A 20 kg battery, 300 wide, 220 long and 160 high, slides into a robot from the rear and has to rest on something that locates it and closes a 260 x 140 mm opening in the floor plate under its middle. From the battery's centre, M6 threads in the floor plate lie at ±170 sideways, 55 ahead and 5 behind; a flat strip on the battery's rear face ends in ears with 6.6 mm holes at ±165, 22 mm above the battery's underside, which need a thread to screw to. A strap over the battery stands on the same part as the battery: its feet reach out to ±178 and share the four screws into the floor plate. Ribs stand at ±184 and a bulkhead 113 ahead. Stops at 1 m/s² push it with 20 N, and 300 are needed a year.

The battery must slide in without a step, so the tray can have no rear wall. I fold it from 2 mm DC01, zinced, with a flat floor 356 wide that covers the opening and lies on the plate all round.

At the front a 20 mm lip, half a millimetre clear of the battery, is only a second stop. At the rear only two tabs remain, 26 wide and 36 high, beside the battery's path. Between them the floor's edge is cut back 8 mm, which takes the bend away too.

The battery's ears land on the tabs' outer faces, which stop it when it is pushed home. Two millimetres is too thin for an M6 thread, so each tab has an 8.7 mm hole for a clinch nut, 24 above the floor plate. Four 6.6 mm holes match the threads below.

The model, in FreeCAD:

```python
"""Battery tray."""

import FreeCAD as App
import Part
from FreeCAD import Vector

LEFT = Vector(1, 0, 0)
BACK = Vector(0, 1, 0)
SIDES = (1, -1)
QUARTERS = ((1, 1), (-1, 1), (-1, -1), (1, -1))
CLEAR = {3: 3.4, 4: 4.5, 5: 5.5, 6: 6.6, 8: 9, 10: 11}  # ISO 273 medium


def corners(x, y, centre=(0, 0)):
    return [(centre[0] + sx * x, centre[1] + sy * y) for sx, sy in QUARTERS]


SEAM = 0.5
BATTERY = (300, 220, 160)
TRAY_T = 2
STRAP_Y = -25
STRAP_FOOT = 28
BATTERY_HOLES = corners(BATTERY[0] / 2 + 20, 30, (0, STRAP_Y))
BATTERY_EAR, BATTERY_EAR_X, BATTERY_EAR_Z, CLINCH_D = (26, 3, 36), 165, 24, 8.7


def bend_edges(shape, z):
    """The edges along x at height z."""
    return [e for e in shape.Edges if abs(e.CenterOfMass.x) < 1e-4 and abs(e.CenterOfMass.z - z) < 1e-4]


BATTERY_EARS = [Vector(s * BATTERY_EAR_X, BATTERY[1] / 2, BATTERY_EAR_Z) for s in SIDES]  # on the rear face of the tray's tabs

front, rear, top = -BATTERY[1] / 2 - TRAY_T - SEAM, BATTERY[1] / 2, BATTERY_EAR_Z + 12
half = BATTERY[0] / 2 + STRAP_FOOT

section = [
    (front, 20),
    (front, 0),
    (rear, 0),
    (rear, top),
    (rear - TRAY_T, top),
    (rear - TRAY_T, TRAY_T),
    (front + TRAY_T, TRAY_T),
    (front + TRAY_T, 20),
]
points = [Vector(-half, y, z) for y, z in section]
part = Part.Face(Part.makePolygon(points + points[:1])).extrude(LEFT * (2 * half))
part = part.makeFillet(2 * TRAY_T, bend_edges(part, 0))  # outside of the bends
part = part.makeFillet(TRAY_T, bend_edges(part, TRAY_T))  # inside of the bends

# the rear edge is open between two tabs, which take the battery's ears
gap = half - BATTERY_EAR[0]
part = part.cut(Part.makeBox(2 * gap, 8 * TRAY_T, 2 * top, Vector(-gap, rear - 4 * TRAY_T, -top)))

for x, y in BATTERY_HOLES:
    part = part.cut(Part.makeCylinder(CLEAR[6] / 2, 3 * TRAY_T, Vector(x, y, -TRAY_T)))
for ear in BATTERY_EARS:
    part = part.cut(Part.makeCylinder(CLINCH_D / 2, 3 * TRAY_T, ear - BACK * (2 * TRAY_T), BACK))

result = part
Part.show(result)
```
